Design the last pinion shaft of a forklift's drive gearbox. It runs in an oil bath on two 30207 taper roller bearings (35 mm bore), whose inner ring faces are 117.5 mm apart; take the right one as zero. From 3.75 to 63.75 mm it drives a wheel with 56 teeth of module 5 at a centre distance of 182.5 mm. From 68.75 to 117.5 mm it carries the wheel that drives it, with a 50 mm bore and a 14 mm keyway; that wheel's teeth are 45 mm wide. Peak torque is 1.24 kN m, in both directions, at up to 300 rpm. Yearly need: 200.

Centre distance and module leave 17 teeth, so the pinion is small and is cut in one with the shaft. At 42.5 mm pitch radius the teeth push with 29 kN. Over 60 mm of width, with a form factor of 0.30, that is about 320 MPa at the root, which calls for 16MnCr5: turned, hobbed, case hardened, its seats ground.

The pinion is 65 mm wide, so the wheel stays in full mesh if it sits a little off. A 60 mm collar beside it locates the wheel that drives the shaft.

A 14 mm key alone would be crushed by reversing peaks. The seat is therefore ground to 50.08 mm and the wheel shrunk on; the grip passes about 3 kN m, and the key only backs it up. The journals are 35.02 mm for a press fit. Grooves 2.5 mm wide and 0.4 mm deep at the shoulders let the grinding wheel run out.

CAD program (CadQuery, mm):

```python
"""Gear shaft, along z toward the left. The brief's zero, the right bearing's inner ring face, lies at z = -25.75."""

import math
import cadquery as cq


def sin(a): return math.sin(math.radians(a))


def cos(a): return math.cos(math.radians(a))


def polar(r, a): return cq.Vector(r * cos(a), r * sin(a), 0)


SIDES = (1, -1)
FINAL = (5, 17, 56)
BACKLASH = 0.2
RELIEF = (2.5, 0.4)
CASE_SEAT = 110
LID_SEAT = -44
SMALL_BEARING = (35, 72, 18.25, 17, 15)
SHAFT_LEFT, SHAFT_RIGHT = CASE_SEAT - SMALL_BEARING[2], LID_SEAT + SMALL_BEARING[2]
GEAR_PRESS = 0.08
SHAFT_JOURNAL_D = SMALL_BEARING[0] + 0.02  # m5
GEAR_SEAT_D = 50
KEY = (14, 9, 32, 5.5)
SECOND_KEY_X = 68


def section(*points):
    """Half a section (radius, z), revolved about z."""
    return cq.Workplane("XZ").polyline(points).close().revolve(360, (0, 0, 0), (0, 1, 0))


def teeth(module, count, backlash=BACKLASH):
    """An involute gear's outline, 20 degrees, with a tooth on +x."""
    pitch_r = module * count / 2
    base, root, tip = pitch_r * cos(20), pitch_r - 1.25 * module, pitch_r + module
    involute = lambda r: math.tan(math.acos(base / r)) - math.acos(base / r)
    half = lambda r: math.degrees((math.pi * module / 2 - backlash) / 2 / pitch_r + involute(pitch_r) - involute(max(r, base)))
    blend = (0.325 + 2.7 / count) * module  # the root fillet that a hob leaves
    lean = math.acos(min(1, base / (root + 0.7 * blend)))
    foot = root + blend * (1 - math.sin(lean))
    low, toe = max(base, foot), half(foot) + math.degrees(blend * math.cos(lean) / foot)
    radii = [low + (tip - low) * f for f in (0, 0.12, 0.35, 0.65, 1)]
    edges = []
    for k in range(count):
        at, step = 360 * k / count, 360 / count
        for side in SIDES:
            edges.append(cq.Edge.makeSpline([polar(r, at + side * half(r)) for r in radii]))
            edges.append(cq.Edge.makeTangentArc(polar(root, at + side * toe), polar(1, at + side * (toe - 90)), polar(foot, at + side * half(foot))))
            if low > foot:
                edges.append(cq.Edge.makeLine(polar(foot, at + side * half(low)), polar(low, at + side * half(low))))
        edges.append(cq.Edge.makeThreePointArc(*[polar(tip, at + a) for a in (-half(tip), 0, half(tip))]))
        edges.append(cq.Edge.makeThreePointArc(*[polar(root, at + a) for a in (toe, step / 2, step - toe)]))
    return cq.Wire.combine(edges, 1e-6)[0]


def toothed(gear, z0, z1):
    return cq.Workplane("XY").newObject([gear]).toPending().extrude(z1 - z0).translate((0, 0, z0))


def key_slot(key, shaft_d, z):
    """The pocket for a parallel key, on +x of a shaft along z."""
    plane = cq.Plane(origin=(shaft_d / 2 - key[3], 0, z), xDir=(0, 0, 1), normal=(1, 0, 0))
    return cq.Workplane(plane).slot2D(key[2], key[0]).extrude(key[1])


SECOND_WHEEL_X = (43, 88)
FINAL_PINION_X = (-24, 41)


def relieved(r, shoulder, way):
    """A ground seat's corners at a shoulder, which lies toward way along z."""
    return [(r, shoulder - way * RELIEF[0]), (r - RELIEF[1], shoulder - way * RELIEF[0]), (r - RELIEF[1], shoulder)][::way]


def shaft_section(*middle):
    """A gear shaft between its two bearing journals."""
    r, right, left = SHAFT_JOURNAL_D / 2, LID_SEAT + 2, CASE_SEAT - 2
    return section((0, right), (r - 1, right), (r, right + 1), *relieved(r, middle[0][1], 1), *middle, *relieved(r, middle[-1][1], -1), (r, left - 1), (r - 1, left), (0, left))


seat, end = (GEAR_SEAT_D + GEAR_PRESS) / 2, SHAFT_LEFT - 0.25
shaft = (
    shaft_section((23, SHAFT_RIGHT), (23, FINAL_PINION_X[0]), (30, FINAL_PINION_X[0]), (30, SECOND_WHEEL_X[0]), *relieved(seat, SECOND_WHEEL_X[0], -1), (seat, end - 1), (seat - 1, end))
    .union(toothed(teeth(*FINAL[:2]), *FINAL_PINION_X))
    .cut(key_slot(KEY, GEAR_SEAT_D, SECOND_KEY_X))
)

result = shaft
```
